A rover's welded frame has a level top rail and, below it, a nose rail that rises towards the front at 10°. An upright post joins them on each side.

- Both rails are aluminium tube, 20 mm square, in one vertical plane.
- On the post's centreline, 161.9 mm separates the top rail's underside from the nose rail's upper face.
- A 5 mm suspension lug is welded to the post's outer face, which must lie flush with the rails. A 5 mm gusset is welded along the outer edge of its rear face, from the top down.
- In a hard landing the lug pushes sideways with up to 1 kN, taken at half height.
- All joints are welded shut all round.
- Outdoor use; four posts a year.

The post has to lie flush with 20 mm rails and be welded to them, so I use the same 20 × 20 × 2 mm tube in 6061-T6. It then needs only a saw and a drill.

As a beam on two supports it sees 1000 N × 162 mm / 4 = 40 N m. The section modulus is 787 mm³, which gives 51 MPa, about half of what 6061 stands beside a weld.

The top is cut square. The foot is cut at 10° to sit on the sloping rail without a gap, so the front wall is 3.5 mm shorter than the rear one. The centreline length is 161.9 mm.

Welding closes both ends, and the hot air inside would blow through the last of the seam. A 3.2 mm vent through the rear wall, 40 mm below the top, lets it out and stays clear of lug and gusset.

The model, in CadQuery:

```python
"""Front post."""

from math import cos, radians, tan
import cadquery as cq

TUBE, TUBE_WALL = 20, 2
FRAME_TOP, FRAME_BOTTOM = 416, 200
KICK = 10
KICK_X = -245
POST_X = {"Nose post": -490, "Front post": -324}
POST_HOLE_DOWN = 40


def square_tube(length, start=0.0, end=0.0):
    """Frame tube along z; start and end are its mitres, which rise toward +x."""
    half, inner = TUBE / 2, TUBE / 2 - TUBE_WALL
    low, high = half * tan(radians(start)), half * tan(radians(end))
    bore = cq.Workplane("XY", origin=(0, 0, -TUBE)).rect(2 * inner, 2 * inner).extrude(length + 2 * TUBE)
    return (
        cq.Workplane("XZ")
        .polyline([(-half, -low), (half, low), (half, length + high), (-half, length - high)])
        .close()
        .extrude(half, both=True)
        .cut(bore)
    )


VENT = 3.2  # lets the air out of a tube that is welded shut


def post_length(x):
    """From the lower rail's top to the top rail's underside."""
    floor = TUBE / 2 / cos(radians(KICK)) + (KICK_X - x) * tan(radians(KICK)) if x < KICK_X else TUBE / 2
    return FRAME_TOP - FRAME_BOTTOM - 1.5 * TUBE - floor


x = POST_X["Front post"]
length = post_length(x)

tube = square_tube(length, start=-KICK if x < KICK_X else 0)
vent = (
    cq.Workplane("YZ", origin=(TUBE / 2, 0, length - POST_HOLE_DOWN))
    .circle(VENT / 2)
    .extrude(-TUBE_WALL)
)

result = tube.cut(vent)
```
